- Job: magnetises one tooth of a servo motor's stator. Twelve to a motor, 120,000 a year.
- Turns: 34, set by the drive's voltage.
- Current: 7.1 A continuously, about 30 A in short peaks.
- Datum: the tooth's centre line and the middle of the core's length.
- The insulated tooth is 11 mm wide and 166 mm long over its insulation.
- Radially the coil has from 39.9 to 54 mm from the shaft axis.
- Teeth stand 30° apart and each has the same coil. Between neighbours a lane of 3 mm must stay open for a winding needle.
- Both ends come out at the rear, 24 mm past the 150 mm core.
- The motor has no fan. The winding reaches about 130 °C and is soaked in resin.

At 7.1 A a 1.3 mm copper wire runs at 5.3 A/mm², which a frame without a fan can bear. Enamel brings it to 1.38 mm.

Ten wires at a 1.4 mm pitch fill the radial room with 0.1 mm to spare. The 34 turns therefore lie in five layers of 10, 8, 8, 6 and 2. Each layer rests in the grooves of the last, so it adds only 1.21 mm. Two turns have a wire under one side only. The first of the fourth layer has the slot's insulation on its other side. The first of the third may slip toward the tooth, into the free groove beside the second layer; that does no harm, as the lane only widens there. The outer layers are shorter and sit away from the bore, where the slot is wider; that keeps the needle's lane open.

The needle lays the wire straight along both sides of the tooth and bends it round the ends in arcs. Every step to the next place is made at the rear, so the front ends stay even. Start and finish both run out straight at the rear for splicing.

The part in CadQuery (millimetres):

```python
"""Coil. The origin is on the tooth's centre line at the middle of the core's length, level with the middle of the innermost wire, 40.59 mm from the shaft axis."""

import math
import cadquery as cq

STACK_LENGTH = 150
TOOTH_W = 10
LINER_T = 0.5
LINER_CUFF = 2.5
WIRE_D, WIRE_PITCH, CROSSOVER_RISE, LAYERS = 1.38, 1.4, 1.2, (10, 8, 8, 6, 2)  # a lane of 3 stays free for the winder's needle, which is 2.4 wide
LAYER_PITCH, LAYER_STARTS = WIRE_PITCH * math.sin(math.radians(60)), (0, 8.5, 1, 8.5, 7)  # each layer lies in the grooves of the last, but for the first turns of the third and fourth, which overhang it, and starts so many pitches from the tooth's tip
COIL_LEAD = 24


def coil_legs():
    """The straight runs of the wire in the order of winding, each from start to end: x across the tooth, y outward, z to the rear, where the wire crosses over and both leads come out."""
    places, legs = [], []
    for layer, (turns, place) in enumerate(zip(LAYERS, LAYER_STARTS)):
        places += [(layer, place - k if layer % 2 else place + k) for k in range(turns)]
    end, lead = STACK_LENGTH / 2 + LINER_CUFF, STACK_LENGTH / 2 + COIL_LEAD
    # Where the wire passes over several turns to start a layer, it already crosses at that layer's height
    rear = [lead, *(end + (2 * b[0] if abs(a[1] - b[1]) > 1 else a[0] + b[0]) * CROSSOVER_RISE for a, b in zip(places, places[1:])), lead]
    for (layer, place), start, finish in zip(places, rear, rear[1:]):
        x, y = TOOTH_W / 2 + LINER_T + WIRE_D / 2 + layer * LAYER_PITCH, place * WIRE_PITCH
        legs += [(cq.Vector(x, y, start), cq.Vector(x, y, -end)), (cq.Vector(-x, y, -end), cq.Vector(-x, y, finish))]
    return legs


legs = coil_legs()
edges = [cq.Edge.makeLine(*legs[0])]
for (start, end), (onward, finish) in zip(legs, legs[1:]):
    edges += [cq.Edge.makeTangentArc(end, (end - start).normalized(), onward), cq.Edge.makeLine(onward, finish)]
path = cq.Wire.assembleEdges(edges)

coil = cq.Workplane("XY", origin=legs[0][0].toTuple()).circle(WIRE_D / 2).sweep(path, transition="transformed")

result = coil
```
